Please design the deck that carries everything else in a toy robot. Datum: deck centre, x forward, y left, z = 0 at the tops of the feet below.

- Half-round feet, 11 wide and 8.4 deep from a flat back, each with a pilot for a 3 x 7 tapping screw 5.1 from the back. Backs at y = ±17.5 and ±32.2, x = ±13.8, feet outward. The inner four slide in from 8.2 outboard, the outer four from the edge.
- The same feet on four lines through (±30.6, ±23.8), splayed 15° to front and rear: backs 1.75 outboard and 4.95 inboard of that point, feet pointing away. The outboard ones slide in from the edge.
- A cross plate at x = 0, 2 x 26, with screw bosses 6.2 wide at (3.7, 2.8) and (-3.7, -2.8).
- A circuit board at z = 6.2, holes at (±22.8, ±26.6). Under it, M3 nuts reach down to z = 3.8 and their studs to 2.8, at (1.5, ±41) and (6.5, ±18).

Backs locate gears, within 0.1. A hand presses 50 N on the middle; the wheels stand 70 mm out. 20,000 a year.

The deck must locate every foot and bridge the gap between the two sides. One ABS moulding does both with a straight pull: foot seats below, ribs and screw seats above.

The seats are 0.8 mm deep with 0.1 mm of play and a lead-in. Feet that slide in get channels ending at a shoulder; the others get closed pockets. The screws then only clamp. Their sunk seats leave 1 mm under the head, so a 7 mm screw goes 6 mm into its foot. Four drafted bosses rise to the board, cored 2.4 mm.

The hand load gives 25 N x 68 mm = 1,700 N mm near the middle, where the deck is only 43 mm wide and a screw hole weakens it. With only its 2 mm skin, 3 mm rim and screw seats it would see about 60 N/mm², too much for ABS. Six ribs across the waist, 1.8 x 3 mm, bring it to about 22. A lattice of 1.2 mm ribs ties the other screw seats together.

CAD program (CadQuery, mm):

```python
"""Top plate. z = 0 is its underside, 0.8 below the tops of the feet, where the brief has its z = 0. Skid posts and centre plate drop into pockets; the other feet slide in along channels and stop at a shoulder, which sets the gears' end play."""

import math
import cadquery as cq

SPLAY = 15  # the end shafts point this far forward and back
END_X, END_OUT = 30.6, 23.8  # middle of an orange gear
RUN = 0.2
PILOT_PLAY, LEAD_IN = 0.1, 0.3  # play of what a pocket or pilot locates, and the chamfer at its mouth
DRAFT = 1
WALL = 1.8
INNER_OUT, OUTER_OUT = 17.5, 32.2  # inboard faces of the inner and the outer plate
STRAIGHT_OUT, SKID_OUT = 1.75, -4.95  # the posts' faces beside the orange gear
FOOT_X, FOOT_OFF = 13.8, 3.3
FOOT_WIDE = 11
FOOT_BOSS_D = 6
PILOT_D = 2.4
CLEAR_D = 3.3
DECK_Z, DECK_THICK, DECK_RIM, RIB, RIB_HIGH, CHANNEL = 43, 2, 3, 1.2, 2.3, 0.8
FOOT_REACH = FOOT_OFF + FOOT_BOSS_D / 2 + 0.3
INNER_SLIDE = 8.2  # an inner plate slides so far along the deck, over its motor's shaft and nose
SCREW_SEAT, SEAT_D = CHANNEL + 1, 6.4  # the sunk seats, which let a 3 x 7 screw go 6 into its foot
DECK_QUARTER = [(21.5, 5.5), (36, 10), (41.5, 33.5), (11, 42.5), (6, 35.5)]
SPINE_RIB_X, CROSS_RIB_Y, RIB_FORK = 3.3, 2.2, (37.3, 18.2)  # the deck's lattice
WAIST_RIBS, WAIST_THICK = [(9.5, 14.5), (FOOT_X, 18.3), (18.1, 24.3)], 1.8  # x and reach; they carry a hand's weight across the middle
TALL_X, TALL_Y, TALL_D = 22.8, 26.6, 6
CENTRE_WIDE = 26
CENTRE_THICK = 2
CENTRE_FOOT = (3.7, 2.8)
BOARD_Z = 50


def polar(radius, degrees):
    return radius * math.cos(math.radians(degrees)), radius * math.sin(math.radians(degrees))


def both_sides(half):
    """The outline whose left half is given."""
    return half + [(x, -y) for x, y in reversed(half)]


def four(x, y):
    return [(x, y), (-x, y), (-x, -y), (x, -y)]


def on_end_shaft(along):
    """Plan position of a point of the front left shaft, measured outward from its gear."""
    dy, dx = polar(along, SPLAY)
    return END_X + dx, END_OUT + dy


INNER_SCREW = (FOOT_X, INNER_OUT + WALL + FOOT_OFF)
OUTER_SCREW = (FOOT_X, OUTER_OUT + WALL + FOOT_OFF)
STRAIGHT_SCREW = on_end_shaft(STRAIGHT_OUT + WALL + FOOT_OFF)
SKID_SCREW = on_end_shaft(SKID_OUT - WALL - FOOT_OFF)
CENTRE_SCREWS = [CENTRE_FOOT, (-CENTRE_FOOT[0], -CENTRE_FOOT[1])]
DECK_SCREWS = [*CENTRE_SCREWS, *four(*INNER_SCREW), *four(*SKID_SCREW), *four(*STRAIGHT_SCREW), *four(*OUTER_SCREW)]


def bore(d, z0, z1, lead=LEAD_IN):
    """A hole along z with a lead-in at both mouths."""
    r = d / 2
    return (
        cq.Workplane("XZ")
        .polyline([(0, z0), (r + lead, z0), (r, z0 + lead), (r, z1 - lead), (r + lead, z1), (0, z1)])
        .close()
        .revolve(360, (0, 0), (0, 1))
    )


def sole(play=0.0, longer=0.0):
    """The outline of a foot, with y = 0 at the flat back of its plate or post."""
    half, side = (FOOT_WIDE + play) / 2, WALL + longer
    return (
        cq.Workplane("XY")
        .polyline([(0.3 - half, side + 1.5), (-half, side), (-half, 0), (half, 0), (half, side), (half - 0.3, side + 1.5)])
        .threePointArc((0, side + FOOT_REACH + play), (0.3 - half, side + 1.5))
        .close()
        .val()
    )


def pocket(outline):
    """A foot's seat under the deck, with a lead-in all round."""
    mouth = cq.Workplane(obj=outline).toPending().offset2D(LEAD_IN, "intersection").extrude(LEAD_IN, taper=45)
    return mouth.union(cq.Workplane(obj=outline).toPending().extrude(CHANNEL))


half = DECK_QUARTER + [(-x, y) for x, y in reversed(DECK_QUARTER)]
outline = cq.Workplane("XY").polyline(both_sides(half)).close().extrude(DECK_THICK + DECK_RIM).edges("|Z").fillet(2.5)
deck = outline.faces(">Z").wires().toPending().offset2D(-1.5).cutBlind(-DECK_RIM)

tall = (TALL_X, TALL_Y)
ribs = [((SPINE_RIB_X, 8), (SPINE_RIB_X, 35)), ((8, CROSS_RIB_Y), (21, CROSS_RIB_Y)), ((8, 5), RIB_FORK), (RIB_FORK, (30.2, 36)),
        ((SPINE_RIB_X, 20.6), INNER_SCREW), (INNER_SCREW, (40, 33.4)), ((20.8, 6), (7.5, 36.5)), (SKID_SCREW, tall), (tall, OUTER_SCREW), ((SPINE_RIB_X, 29.5), OUTER_SCREW)]
lattice = cq.Workplane("XY", origin=(0, 0, DECK_THICK)).pushPoints(DECK_SCREWS).circle(SEAT_D / 2 + RIB).extrude(RIB_HIGH)
for a, b in ribs:
    for (x0, y0), (x1, y1) in zip(four(*a), four(*b)):
        length, angle = math.hypot(x1 - x0, y1 - y0), math.degrees(math.atan2(y1 - y0, x1 - x0))
        lattice = lattice.union(
            cq.Workplane("XY", origin=((x0 + x1) / 2, (y0 + y1) / 2, DECK_THICK))
            .slot2D(length + RIB, RIB, angle)
            .extrude(RIB_HIGH)
        )
deck = deck.union(lattice.intersect(outline))

for x, reach in WAIST_RIBS:
    deck = deck.union(
        cq.Workplane("XY", origin=(0, 0, DECK_THICK))
        .pushPoints([(-x, 0), (x, 0)])
        .slot2D(2 * reach + WAIST_THICK, WAIST_THICK, 90)
        .extrude(DECK_RIM)
    )

deck = deck.cut(
    cq.Workplane("XY", origin=(0, 0, SCREW_SEAT)).pushPoints(DECK_SCREWS).circle(SEAT_D / 2).extrude(DECK_THICK + DECK_RIM)
)
deck = deck.union(
    cq.Workplane("XY", origin=(0, 0, DECK_THICK))
    .pushPoints(four(*tall))
    .circle(TALL_D / 2)
    .extrude(BOARD_Z - DECK_Z - DECK_THICK, taper=DRAFT)
)

open_channel, inner_channel, skid_pocket = [pocket(sole(PILOT_PLAY, longer)) for longer in (15, INNER_SLIDE, 0)]
for turn in (0, 180):
    turned = cq.Location((0, 0, 0), (0, 0, 1), turn)
    for way in (-1, 1):
        plate = turned * cq.Location((way * FOOT_X, 0, 0))
        end = turned * cq.Location((way * END_X, END_OUT, 0), (0, 0, 1), -way * SPLAY)
        for place, seat in ((plate * cq.Location((0, INNER_OUT, 0)), inner_channel),
                            (plate * cq.Location((0, OUTER_OUT, 0)), open_channel),
                            (end * cq.Location((0, STRAIGHT_OUT, 0)), open_channel),
                            (end * cq.Location((0, SKID_OUT, 0), (0, 0, 1), 180), skid_pocket)):
            deck = deck.cut(cq.Workplane(obj=seat.val().moved(place)))

slit = cq.Workplane("XY").rect(CENTRE_THICK + PILOT_PLAY, CENTRE_WIDE + PILOT_PLAY).val()
square = cq.Workplane("XY").rect(FOOT_BOSS_D + 3 * RUN, FOOT_BOSS_D + 3 * RUN).val()
deck = deck.cut(pocket(slit))
for x, y in CENTRE_SCREWS:
    deck = deck.cut(pocket(square).translate((x, y, 0)))

deck = deck.cut(cq.Workplane("XY").pushPoints(DECK_SCREWS).circle(CLEAR_D / 2).extrude(DECK_THICK))
for x, y in four(*tall):
    deck = deck.cut(bore(PILOT_D, 0, BOARD_Z - DECK_Z).translate((x, y, 0)))

result = deck
```
